This is the vacuum wall of a USB feedthrough. Heights are from the sealing face, plus towards the chamber.
- KF40, ISO 2861: 55 mm outside, 3 mm rim, 15° clamp face, recess 41.2 mm across and 2.5 mm deep, clear down to 36 mm.
- Socket shell 13.1 × 5.72 mm, up to 0.1 mm oversize, mouth at +12; it needs side support there.
- A 17.9 mm disc on the socket's back, with a 0.4 mm chamfer round its front, enters from behind and must stop with its front at +3.5.
- Epoxy fills the space behind the disc to −12. It shrinks more than steel on cooling, yet must seal to this part from −20 to 100 °C, below 1e-8 mbar·l/s. It may fill out to 22.6 mm diameter.
- A cup 16 mm across stands in the epoxy from −8.7 outwards.
- A tube, 25.4 mm outside and 22.6 mm inside, is centred on the back. Epoxy doesn't stick to it.
- Loads through the epoxy: 70 N towards the chamber, 35 N away.
- 500 a year.

The epoxy decides this shape. In a plain bore it would shrink off the wall, so the bore ends in a free lip, 0.8 mm thick and 4 mm long, with epoxy on both sides. On cooling the epoxy grips the lip's 19.6 mm outside.

Everything is one piece of 304, turned from bar, so no weld lies in the vacuum wall. The 18 mm bore stops at +3.5 on a step down to 15 mm. The disc bears there on 53 mm², 1.3 MPa at 70 N. A groove 19.4 mm across and 2 mm wide keys the epoxy against the 35 N.

The boss is 21 mm across with a 1.5 mm end wall. Its window, 13.3 × 5.92 mm, passes an oversize shell and supports it sideways; it is wire cut.

Behind the 5 mm flange, a spigot 22.5 mm across and 1 mm high centres the tube. The inner land is 35 mm across, which leaves the ring its room.

The part in CadQuery (millimetres):

```python
"""Flange. KF40 flange with the vacuum boss and the sealing lip: a wall with no seam. The sealing face is z = 0."""

from math import radians, tan
import cadquery as cq

FLANGE_D = 55
RECESS_D = 41.2
RECESS_DEEP = 2.5
LAND_D = 35
RIM_T = 3  # where the clamp face, carried on past the bevel, meets the rim
TAPER = 15  # clamp face
FLANGE_T = 5
RIM_LAND = 1.8  # from the sealing face to the bevel on the rim's back edge
RIM_BEVEL = 0.7
EDGE = 0.2  # edge break
TAPER_D = FLANGE_D - 2 * (FLANGE_T - RIM_T) / tan(radians(TAPER))
BEVEL_DEEP = RIM_T + RIM_BEVEL * tan(radians(TAPER))
VAC_BOSS_D, VAC_BOSS_H = 21, 12
END_T = 1.5  # end wall
VAC_BORE = 15  # the vacuum socket stands free in it
RESIN_BORE = 18
KEY_D, KEY_W, KEY_Z = 19.4, 2, -3.5  # groove that keys the resin
SPIGOT_D, SPIGOT_H = 22.5, 1  # centres the tube
LIP_T, LIP_L = 0.8, 4  # the resin shrinks onto the lip's outside: this is the seal
LIP_D = RESIN_BORE + 2 * LIP_T
LIP_Z = -(FLANGE_T + SPIGOT_H + LIP_L)
MOUTH_W = 12.5
MOUTH_H = 5.12
SHELL_T = 0.3
SHELL_W, SHELL_H = MOUTH_W + 2 * SHELL_T, MOUTH_H + 2 * SHELL_T
SOCKET_L = 10.5  # short body
WINDOW_PLAY, WINDOW_R = 0.2, 0.2
WINDOW_W, WINDOW_H = SHELL_W + WINDOW_PLAY, SHELL_H + WINDOW_PLAY
SEAT_DEEP = 2
STEP_Z = VAC_BOSS_H - SOCKET_L + SEAT_DEEP  # the atmosphere presses epoxy and disc onto this step

r = FLANGE_D / 2
flange = (
    cq.Workplane("XZ")
    .polyline([(0, 0), (0, -FLANGE_T), (TAPER_D / 2, -FLANGE_T), (r - RIM_BEVEL, -BEVEL_DEEP),
               (r, -RIM_LAND), (r, 0)])
    .close()
    .revolve(360, (0, 0), (0, 1))
    .faces(">Z").edges().chamfer(EDGE)
)

# groove for the centering ring
groove = cq.Workplane("XY").circle(RECESS_D / 2).circle(LAND_D / 2).extrude(-RECESS_DEEP)

flange = (
    flange.cut(groove)
    .union(cq.Workplane("XY").circle(VAC_BOSS_D / 2).extrude(VAC_BOSS_H))
    .union(cq.Workplane("XY").circle(SPIGOT_D / 2).extrude(-(FLANGE_T + SPIGOT_H)))
    .union(cq.Workplane("XY").circle(LIP_D / 2).extrude(LIP_Z))
    .cut(cq.Workplane("XY", origin=(0, 0, LIP_Z)).circle(RESIN_BORE / 2).extrude(STEP_Z - LIP_Z))
    .cut(cq.Workplane("XY").circle(VAC_BORE / 2).extrude(VAC_BOSS_H - END_T))
    .cut(cq.Workplane("XY", origin=(0, 0, KEY_Z)).circle(KEY_D / 2).extrude(KEY_W))
    .faces("<Z or >Z").edges().chamfer(EDGE)
)

window = (
    cq.Workplane("XY", origin=(0, 0, VAC_BOSS_H))
    .rect(WINDOW_W, WINDOW_H)
    .extrude(-END_T)
    .edges("|Z").fillet(WINDOW_R)
)

result = flange.cut(window)
```
